Design the moving barrier of a high-purity needle valve: it meters, shuts off, and keeps liquid at 7 bar (10 bar proof), 10 to 80 °C, out of the drive. Heights are from the body's ledge, which lies in a 23.5 mm recess. Below it are an 18.2 mm bore, 1.8 mm deep, a 17 mm chamber, and a 4 mm orifice whose edge lies at -5.7 mm under a 120° seat opening to 7.5 mm. Above, a fixed ring ends at 2.3 mm, between 18.15 and 23.35 mm diameter, and presses on a 19.5 x 1.5 mm O-ring that needs 0.4 mm of squeeze; inside it is an 18 mm vault, 7.8 mm high. The drive has a 6.9 mm nose with a flat end at 4.5 mm in mid-position and an M4 stud 5.8 mm long, its first 1.1 mm unthreaded. It moves 1.5 mm down and 1.1 mm up without turning. Full lift should leave about 4.5 mm² open. 10,000 a year, acids and bases included.

One piece leaves no joint in the liquid. PTFE stands these acids and bases and flexes well, but it cannot be injected, so this is turned from sintered rod.

The needle tapers from 3.85 to 3.15 mm over 2.8 mm. Its tip is still in the orifice at full lift, where 4.5 mm² is open. A 120° cone above it matches the seat.

The web is an arch, 0.4 mm thick at the crown and 0.5 mm at its roots. Its 1.7 mm inner radii are four times its thickness, and it is turned in the mid-position, so the stroke is shared between both directions. Its life when hot must be tested.

An 18.3 mm lip sits 0.1 mm tight in the bore, where pressure presses it tighter. The rim's top at 1.2 mm leaves the O-ring 1.1 mm of height, and a collar inside it is nipped by 0.1 mm.

The hub is counterbored 4.3 x 1.4 mm to clear the stud's unthreaded part, so it seats flat on the nose.

The part in FreeCAD (millimetres):

```python
"""Diaphragm, in mid-position. The body's ledge, from which the brief gives heights, is at Z = 24."""

import math

import FreeCAD as App
import Part
from FreeCAD import Vector

CLOSE, SEAL_GRIP = 0.1, 0.1  # play of what centres the needle, and interference of sealing lips, on the diameter
RECESS_D = 23.5
LEDGE_Z = 24
CHAMBER_D = 17
SEAL_D = 18.2
SEAL_L = 1.5
ORIFICE = 4
ORIFICE_Z = 18.3
SEAT_ANGLE = 30
SEAT_SLOPE = math.tan(math.radians(SEAT_ANGLE)) / 2  # rise for each mm of diameter
SEAL_Z = LEDGE_Z - SEAL_L
LEAD = 0.75
SET_TURNS = 2
NEEDLE_D, TAPER_D, TIP_D, TAPER_L = 8, 3.85, 3.15, 2.8  # the taper meters over the whole stroke, up to Cv 0.18
HUB_TOP, WEB_TOP, ROLL_R, ROOT_T, WEB_T = 28.5, 31, 1.7, 0.5, 0.4  # the web thickens from its crown toward hub and rim
RIM_TOP, RIM_LAND, RIM_SQUEEZE = 25.2, 21.5, 0.1
O_RING_BORE, CORD_D, CORD_SQUEEZE = 19.5, 1.5, 0.4
STUD_D = 4
STUD_PITCH = 0.7
STUD_HOLE = 7.6
RUN_OUT = 1.1
COUNTERBORE_D, COUNTERBORE_L = 4.3, 1.4  # clears the stud's run-out, so that the hub seats on the flat end of the drive's nose
DROP = LEAD * SET_TURNS
CONE_Z, CONE_TOP = (ORIFICE_Z + DROP + (d - ORIFICE) * SEAT_SLOPE for d in (TAPER_D, NEEDLE_D))
TIP_Z, CROWN_Z = CONE_Z - TAPER_L, WEB_TOP - WEB_T
RIM_D, ROLL_D, ROOT_D = RECESS_D - CLOSE, CHAMBER_D + 2 * ROOT_T, NEEDLE_D - 2 * ROOT_T
RING_FOOT = RIM_TOP + CORD_D - CORD_SQUEEZE


def section(*points):
    """Half section of a round piece, from (diameter, height) or (diameter, height, radius of a square corner)."""
    corners = [Vector(p[0] / 2, 0, p[1]) for p in points]
    starts, ends, arcs = [], [], []
    for i, (point, corner) in enumerate(zip(points, corners)):
        if len(point) == 3:
            radius = point[2]
            back = (corners[i - 1] - corner).normalize()
            ahead = (corners[(i + 1) % len(corners)] - corner).normalize()
            start, end = corner + back * radius, corner + ahead * radius
            middle = corner + (back + ahead) * (radius * (1 - math.sqrt(0.5)))
            arcs.append(Part.Arc(start, middle, end).toShape())
        else:
            start = end = corner
            arcs.append(None)
        starts.append(start)
        ends.append(end)
    edges = []
    for i, arc in enumerate(arcs):
        if arc:
            edges.append(arc)
        edges.append(Part.LineSegment(ends[i], starts[(i + 1) % len(starts)]).toShape())
    return Part.Face(Part.Wire(edges))


lip, collar = SEAL_D + SEAL_GRIP, RING_FOOT + RIM_SQUEEZE
# Metering taper, seating cone, sealing lip and land, rim under the O-ring, collar that the holding ring clamps
# The ring groove on the wet side leaves the web as an arch, which rolls with the stroke
profile = section((0, TIP_Z), (TIP_D, TIP_Z), (TAPER_D, CONE_Z), (NEEDLE_D, CONE_TOP),
                  (NEEDLE_D, CROWN_Z, ROLL_R), (CHAMBER_D, CROWN_Z, ROLL_R), (CHAMBER_D, SEAL_Z),
                  (lip - 0.3, SEAL_Z), (lip, SEAL_Z + 0.4), (lip, LEDGE_Z), (RIM_LAND, LEDGE_Z), (RIM_D, LEDGE_Z + 0.2),
                  (RIM_D, RIM_TOP), (O_RING_BORE, RIM_TOP), (O_RING_BORE, collar), (ROLL_D, collar),
                  (ROLL_D, WEB_TOP, ROLL_R + ROOT_T), (ROOT_D, WEB_TOP, ROLL_R + ROOT_T), (ROOT_D, HUB_TOP), (0, HUB_TOP))
diaphragm = profile.revolve(Vector(0, 0, 0), Vector(0, 0, 1), 360)
for diameter, depth in ((STUD_D - STUD_PITCH, STUD_HOLE), (STUD_D, STUD_HOLE - RUN_OUT), (COUNTERBORE_D, COUNTERBORE_L)):
    diaphragm = diaphragm.cut(Part.makeCylinder(diameter / 2, depth, Vector(0, 0, HUB_TOP - depth)))

result = diaphragm
Part.show(result)
```
